Spray from a vehicle's tracks must not get past a removable cover under its electrics box. The cover is a flat 3 mm steel plate of 140 x 132 mm with 8 mm corners, and it closes an opening of 116 x 96 mm in a painted steel shelf. Four M5 screws with a locking patch, at 110 x 114 mm and centred on the opening, run up through cover and shelf into open weld nuts inside the box and draw the two together; the seal between them must survive rain, mud, sunlight and repeated opening by a farm workshop, and 300 are needed a year.

The faces are flat but painted and welded, so the seal has to take up small waves. Soft closed-cell EPDM sponge sheet 2 mm thick does that and stands weather well. I plan on 0.3 mm of squeeze, or 15%, and the rubber recovers when the cover comes off.

The sponge must push back with no more than 0.06 MPa at 25% squeeze. Its two 18 mm bands then load the plate with at most 2.2 N/mm, which bows it about 0.07 mm over the 110 mm between screws. Solid EPDM of 60 Shore A would need at least 0.6 MPa for the same 15%, and several times that in a band so wide and thin, which can't bulge freely. Even 0.6 MPa would bow the plate about 0.7 mm, more than the whole squeeze, and leave the seal loose midway. Only the screws set the squeeze, so each is turned three eighths of a turn from where the cover just touches the rubber, and its locking patch holds it there. The patch wears with each opening, so a screw that fingers alone can turn through its nut is replaced.

The ring follows the cover outside and the opening inside, so nothing hangs into the way of what passes through. Its band is 12 mm wide at the ends and 18 mm along the two sides with screws. There the 5.5 mm holes have about 6 mm of rubber both inside and outside them, so water that creeps in round a screw still meets rubber before the opening. It could still climb the thread through the open weld nut into the box, so each screw needs a ring of non-setting sealant under its head every time the cover goes on.

It is laser cut from sheet in one piece. A moulded seal would need a tool that 300 a year don't justify, and butted strips could leak at the joints.

CAD program (CadQuery, mm):

```python
"""Hatch gasket."""

import cadquery as cq

CLEARANCE_HOLE = {3: 3.4, 4: 4.5, 5: 5.5, 6: 6.6, 8: 9, 10: 11}
LUG_R = 8
BOX_T = 3
CASE_SCREW = 5
BOARD_L = 110
BOARD_W = 90
HATCH_OPENING = (BOARD_L + 6, BOARD_W + 6)
HATCH_SIZE = (140, 132)
HATCH_GRID = (110, 114)
GASKET_T = 2

opening = (
    cq.Workplane("XY")
    .rect(*HATCH_OPENING)
    .extrude(GASKET_T)
    .edges("|Z")
    .fillet(BOX_T)
)

gasket = (
    cq.Workplane("XY")
    .rect(*HATCH_SIZE)
    .extrude(GASKET_T)
    .edges("|Z")
    .fillet(LUG_R)
    .cut(opening)
    .faces(">Z")
    .workplane(origin=(0, 0, GASKET_T))
    .rarray(*HATCH_GRID, 2, 2)
    .hole(CLEARANCE_HOLE[CASE_SCREW])
)

result = gasket
```
